A long circuit board stands upright under a metal plate, screwed down only near its lower edge. This part steadies the upper edge while plugs are pushed in.

- Datum: the plate's underside, at the board's rear face, in the middle of its length.
- Board: 552 mm long, 1.6 thick, upper edge 2 mm below the plate. It has 3.2 mm holes 6 mm below the plate, at x 0, ±116 and ±232. Bare solder joints may lie on its rear face.
- Plate: aluminium, 16 mm thick. It has 4 mm through holes every 17 mm, from x ±8.5 outward, 8.4 mm behind the datum; no screw may run into these.
- A cable plug takes the space beyond x −240.
- Load: 30 N of push on the board.
- Indoors; 600 a year.

The stay lies against the rear of a live board, so it has to insulate. Acetal does, and it holds an M3 thread well enough for a 30 N push. A metal bar would need an insulating strip.

A plain bar, 476 long, 8 deep and 10 high, joins board and plate. It ends at x ±238, just short of the cable plug and 6 mm beyond the last board hole. Five M3 threads run through its 8 mm depth to meet the board's holes.

Four vertical 3.4 mm holes take screws up into the plate, at x ±68 and ±204. These are multiples of 17, so each screw falls midway between two of the plate's holes, 8.5 mm to the side of each. They also stay 28 mm or more from the board's screws, so none cross inside the bar.

The bar is sawn to length, then drilled and tapped in a jig. It needs no milled face.

The model, in CadQuery:

```python
"""Board stay. Holds the valve board's upper edge under the feeder plate.

The brief's datum lies at x 0, y -81.4, z -16 here; +y points to the rear and +z up.
"""

import cadquery as cq

BOARD_T = 1.6
SLOT_PITCH = 17
FEEDER_PLATE_T = 16
MANIFOLD_YS = (-146, -117, -88)
VALVE_BOARD_Z = -49
VALVE_BOARD_OFF = 5
VALVE_BOARD_BACK = MANIFOLD_YS[2] + VALVE_BOARD_OFF + BOARD_T
STAY_L, STAY_W, STAY_T, STAY_XS = 476, 8, 10, [4 * SLOT_PITCH * k for k in (-3, -1, 1, 3)]
STAY_BOARD_HOLES = [(116 * k, 27) for k in range(-2, 3)]
STAY_SCREWS = [(x, VALVE_BOARD_BACK + STAY_W / 2) for x in STAY_XS]
CLEAR = {2: 2.4, 3: 3.4, 4: 4.5, 5: 5.5, 6: 6.6, 8: 9, 10: 11}

result = (
    cq.Workplane("XY", origin=(0, VALVE_BOARD_BACK, -FEEDER_PLATE_T - STAY_T))
    .box(STAY_L, STAY_W, STAY_T, centered=(True, False, False))
    .faces(">Z")
    .workplane(origin=(0, 0, 0))
    .pushPoints(STAY_SCREWS)
    .hole(CLEAR[3])
    .faces("<Y")
    .workplane(origin=(0, 0, VALVE_BOARD_Z))
    .pushPoints(STAY_BOARD_HOLES)
    .hole(3)
)
```
